An 18 V slide-on pack, 0.6 kg, lies on a mower's deck; this part holds it and its terminals. Datum: the cable port's centre on the deck; x forward, z up, in millimetres.
- Pack slides in forwards. Its foot: x −91 to −6, y ±25.8, z 3 to 8. Neck: y ±21.8. Body from z 11.3.
- Pack's sprung barb drops to z 2.2 at x −84.8 and must catch.
- Three brass terminals, tangs 6 x 1, stand at x 0, y 0 and ±9; up to 10 A; no water past them.
- Port: 25.8 bore, opening above z −4.5 to 28.6 for an O-ring 25 x 2, with a lead-in 1.8 long at the top.
- Deck screw holes: x −71 and 7, y ±35.
- A hood's inner walls, at y ±41.4 on the deck and leaning in by 3°, need locating. Its cap's lip hooks under this part's rear end, up to x −87.
- Jolts of 5 g; 40,000 a year.

Terminals at up to 10 A call for a plastic that doesn't feed a flame, and sliding rails for a stiff one: PA6 with 30% glass, grade V0.

A 3 mm plate, 82 mm wide, lies on the deck and locates the hood with 0.4 mm on each side at the deck and 0.24 mm at the plate's top edge, where the hood's walls have leaned in. It runs back to x −93, so the cap's lip gets 6 mm to hook under. Two walls carry rails that reach inward over the pack's foot, between z 8.2 and 11. Two upright ribs stop the foot 0.2 mm beyond its place.

Rails like these would trap a mould's core. A window through the plate lets the core reach their undersides, and the window's rear edge is also the catch for the barb.

A hollow spigot enters the port. Below, it carries the O-ring; above, a shoulder fills the port's lead-in, so the ring stays in the straight bore. The terminals stand in close slots, and the spigot is the cup in which they are potted.

CAD program (CadQuery, mm):

```python
"""Battery socket, drawn in the mower's coordinates: the port's centre on the deck is at x -41, y 0, z 168."""

import cadquery as cq

DECK_Z = 168
BAY_SCREWS = [(x, y) for x in (-112, -34) for y in (-35, 35)]
BAY_PORT = -41
TERMINAL_Y = (-9, 0, 9)
BOSS = {4.2: (8.4, 3.3, 4.6), 3.5: (7.2, 2.8, 3.9), 2.9: (6.2, 2.3, 3.2)}
GROOVE_COVE = 0.4
LEAD_IN = 1.8
SIDES = (-1, 1)


def pad(x0, x1, y0, y1, z0, z1, draft=1.0):
    """A rectangle at z0, extruded to z1 and narrowing on the way by the draft."""
    return (
        cq.Workplane("XY", origin=(0, 0, z0))
        .center((x0 + x1) / 2, (y0 + y1) / 2)
        .rect(abs(x1 - x0), abs(y1 - y0))
        .extrude(z1 - z0, taper=draft)
    )


def rail_window():
    """The room under the rails; the pack's latch catches on its rear edge."""
    return pad(-126.15, -60, -26.55, 26.55, DECK_Z - 1, DECK_Z + 8.2, 3)


def make_battery_socket():
    top = DECK_Z + 3
    part = pad(-134, -22, -41, 41, DECK_Z, top, 0).edges("|Z").fillet(4)

    shoulder = DECK_Z - LEAD_IN  # keeps the O-ring under the deck's lead-in
    # seals in the deck; the terminals are potted in it
    port = (
        cq.Workplane("XZ", origin=(BAY_PORT, 0, 0))
        .polyline([
            (10.6, DECK_Z - 6.2),
            (12.15, DECK_Z - 6.2),
            (12.7, DECK_Z - 4.6),
            (12.72, shoulder),
            (14.1, shoulder),
            (14.15, DECK_Z + 1),
            (10.5, DECK_Z + 1),
        ])
        .close()
        .revolve(360, (0, 0), (0, 1))
        .edges("%CIRCLE")
        .edges(cq.selectors.RadiusNthSelector(4))  # the groove's inner corner
        .fillet(GROOVE_COVE)
    )
    part = part.union(port)

    for s in SIDES:
        part = part.union(pad(-122, -64, s * 25, s * 29, top - 1, DECK_Z + 11))
        part = part.union(pad(-46.8, -44.4, s * 14, s * 26, top - 1, DECK_Z + 9))
    part = part.cut(rail_window())
    for s in SIDES:  # the pack's rails
        part = part.union(pad(-121.8, -64.2, s * 22, s * 26, DECK_Z + 8.2, DECK_Z + 11, 0))

    openings = (
        cq.Workplane("XY", origin=(0, 0, DECK_Z - 1))
        .pushPoints(BAY_SCREWS)
        .circle(BOSS[3.5][2] / 2)
        .pushPoints([(BAY_PORT, y) for y in TERMINAL_Y])
        .rect(2 * 3.08, 2 * 0.56)
        .extrude(top + 1 - (DECK_Z - 1))
    )
    return part.cut(openings)


result = make_battery_socket()
```
